On a glass lifter's screw jack, the tail of the screw rises out of the housing toward the operator. It needs a cover that keeps rain off and hands away.

Measured from the housing's upper face:
- A round spigot, 38.0 mm in diameter and 20 long, has two opposite M5 threads at height 10.
- The screw's tail carries a 34 mm collar and reaches up to 325.
- A 41.4 mm disc closes the cover's far end.

The cover swings with the jack and carries no load but knocks. Nothing limits its length. On the outside, the housing's cover bolts leave room for 54 mm in diameter, and the motor's flange stands 58 mm from the screw's axis, in front of one of the M5 threads. It must come off for greasing the screw. Quantity: 60 a year.

A length of round tube covers the screw with no forming at all. Stainless 304 needs no paint that knocks could chip, and it is polished once the end disc is welded on.

I choose 42.4 x 2 mm tube. Its 38.4 mm bore slips over the 38.0 mm spigot with 0.2 mm all round, and leaves 2.2 mm beside the 34 mm collar. The inner seam and the tolerance of welded tube can use up that 0.2 mm, so the lowest 20 mm of the bore is ground until a 38.1 mm plug slips in. The closing disc rests on the tube's end wall and stays 0.5 mm inside its outer edge, which leaves a step for the weld.

The tube is sawn to 400 mm, so 75 mm stays free beyond the screw's highest point. Two opposite 5.5 mm holes, 10 mm from the lower end, take the M5 screws. One of them faces the motor's flange, 37 mm from the tube, and needs an offset screwdriver. With those two out, the cover lifts off along the screw.

The part in CadQuery (millimetres):

```python
"""Guard tube."""

import cadquery as cq

GUARD_D = 42.4
GUARD_WALL = 2
GUARD_L = 400
GUARD_SCREW_Z = 10

tube = (
    cq.Workplane("XY")
    .circle(GUARD_D / 2)
    .circle(GUARD_D / 2 - GUARD_WALL)
    .extrude(GUARD_L)
)
screw_hole = (
    cq.Workplane("ZX")
    .moveTo(GUARD_SCREW_Z, 0)
    .circle(5.5 / 2)
    .extrude(GUARD_D, both=True)
)

result = tube.cut(screw_hole)
```
